A bilge pump and a leak sensor need a level place low in a survey boat, where the hull's bottom curves up into its side.

- Position: centre at x 1074 from the stem and y 178 to port.
- The hull's inside there is about 3 mm above datum at y 150 and rises to roughly 19 mm at y 206. Aft of x 1100 the bottom also ramps up at 22°.
- The pump's strainer is 54 mm across and is bonded down at x 1090. The sensor is 22 mm along the boat by 40 mm across, at x 1044.
- Both must stand level and as low as the curve allows, since water below them stays in the boat.
- The pump's body is pushed into its strainer by hand.
- A stringer's outboard face is at y 123.
- Salt or oily bilge water. 40 a year.

The top has to be flat and the underside has to match a hull that curves one way and ramps the other. Nylon powder printing makes that underside directly, and at forty a year it needs no mould. Nylon also stands bilge water.

The top is 92 x 56 mm, which holds strainer and sensor side by side with 8 mm between them. It lies 21 mm above datum, about 2 mm above the hull at the outboard edge (1 mm at its fore end, 3 mm at its aft end), so the step still has material there.

Two pockets from below leave a 2 mm top, 4 mm end and inboard walls and a 4 mm rib between them. The outboard side is left solid for 14 mm, where the step is thin anyway. The walls' lower edges follow the hull and are bonded to it, and they carry the push when the pump is clipped in.

The part in CadQuery (millimetres):

```python
"""Bilge seat. A level step on the turn of the bilge, for pump and leak sensor.

The origin is the middle of its top, 21 mm above datum; X runs aft, Z up, and port is -Y.
"""

import math
import cadquery as cq

LENGTH, HALF_BEAM, QUARTER, ENTRY, CORNER = 1600, 381, 374, 1150, 16
WALL = 3
STATIONS = [0, 4, 16, 45, 110, 192, 290, 420, 590, 750, 900, 1100, 1300, 1460]
NOSE = 5
HULL_LINES = [(260, 0, 1600, 381, 374), (190, 22, 1594, 368, 366), (115, 70, 1588, 362, 362), (75, 130, 1584, 320, 345), (12, 260, 1580, 220, 300), (0, 400, 1578, 155, 250)]
RAMP_X, PAD_X, PAD_Z = 1100, 1295, 80  # the bottom rises to a flat pad under each sponson; she floats 3 degrees by the stern
CHINE_R = 12
BILGE_SEAT = (92, 56, 21)
BILGE_AT = (1074, -178)


def half_breadth(x):
    return HALF_BEAM * (1 - max(0, 1 - (x + 5) / ENTRY) ** 3.2) - (HALF_BEAM - QUARTER) * (max(0, x - 1100) / 500) ** 2


def round_the_boat(side, z, stern, quarter):
    """A level line: one side, closed by the transom and mirrored."""
    r = CORNER
    side = side + [(stern - 3 * r, quarter + 0.6), (stern - 1.5 * r, quarter), (stern - 0.38 * r, quarter - 0.38 * r), (stern, quarter - 1.5 * r), (stern, quarter - 3 * r), (stern, quarter / 2), (stern, 0)]
    return [cq.Vector(x, y, z) for x, y in side[::-1]] + [cq.Vector(x, -y, z) for x, y in side[1:-1]]


def hull_line(z, stem, stern, beam, quarter):
    side = []
    for station in STATIONS:
        aft = max(0, 2 * station / LENGTH - 1) ** 2
        wide = half_breadth(station) * math.sqrt(1 - max(0, 1 - station / NOSE) ** 2)
        side.append((stem + station / LENGTH * (stern - stem), wide * ((1 - aft) * beam / HALF_BEAM + aft * quarter / QUARTER)))
    return round_the_boat(side, z, stern, quarter)


def skin(inset=0):
    """Hull, faired through its control lines and run on past the sheer; inset gives the room inside a wall."""
    lines = [hull_line(*row) for row in HULL_LINES]
    count, steps, wires = 14, [0.0], []

    def level(v):
        return [sum((p * (math.comb(5, k) * v ** k * (1 - v) ** (5 - k)) for k, p in enumerate(column)), cq.Vector()) for column in zip(*lines)]

    for a, b in zip(lines[0], lines[0][1:] + lines[0][:1]):
        steps.append(steps[-1] + (b - a).Length / LENGTH)
    for k in range(-1, count + 1):
        v = max(k / count, -0.04)
        row, ahead, moved = level(v), level(v + 0.001), []
        for i, p in enumerate(row):
            back, on, up = p - row[i - 1], row[(i + 1) % len(row)] - p, (ahead[i] - p).normalized()
            along = back * (1 / back.Length ** 2) + on * (1 / on.Length ** 2)
            q = p - up.cross(along).normalized() * inset
            if k in (-1, count) and abs(up.z) > 0.01:  # the end lines stay level
                q = q + up * ((p.z + (inset if k > 0 else 0) - q.z) / up.z)
            elif k == count:
                q = p + cq.Vector(0, 0, inset)
            moved.append(q)
        wires.append(cq.Wire.assembleEdges([cq.Edge.makeSpline(moved, periodic=True, parameters=steps)]))
    return cq.Solid.makeLoft(wires)


def bilge_room(inset):
    """The port bilge inside the wall, around the foot of the ramp."""
    fore, aft, inboard, outboard, head = 1000, 1160, -130, -400, 60
    rise = PAD_Z / (PAD_X - RAMP_X)
    lift = inset * math.hypot(1, rise)

    def on_chine(edge):
        points = [edge.positionAt(t) for t in (0, 0.5, 1)]
        on_ramp = all(abs(p.z - rise * (p.x - RAMP_X) - lift) < 0.01 for p in points)
        return on_ramp and points[1].x < aft - 1 and points[1].y < inboard - 1

    return (
        cq.Workplane("XZ", origin=(0, inboard, 0))
        .polyline([(fore, 0), (RAMP_X - lift / rise, 0), (aft, rise * (aft - RAMP_X) + lift), (aft, head), (fore, head)])
        .close()
        .extrude(inboard - outboard)
        .intersect(cq.Workplane(obj=skin(inset)))
        .edges()
        .filter(on_chine)
        .fillet(CHINE_R - inset)
    )


length, width, top = BILGE_SEAT
pockets = (
    cq.Workplane("XY", origin=(0, 5, -2))
    .rarray(length / 2 - 2, 1, 2, 1)
    .rect(length / 2 - 6, width - 18)
    .extrude(-top)
    .edges("|Z")
    .fillet(4)
)
seat = (
    cq.Workplane("XY")
    .rect(length, width)
    .extrude(-top)
    .edges("|Z")
    .fillet(8)
    .cut(pockets)
    .intersect(bilge_room(WALL).translate((-BILGE_AT[0], -BILGE_AT[1], -top)))
)

result = seat
```
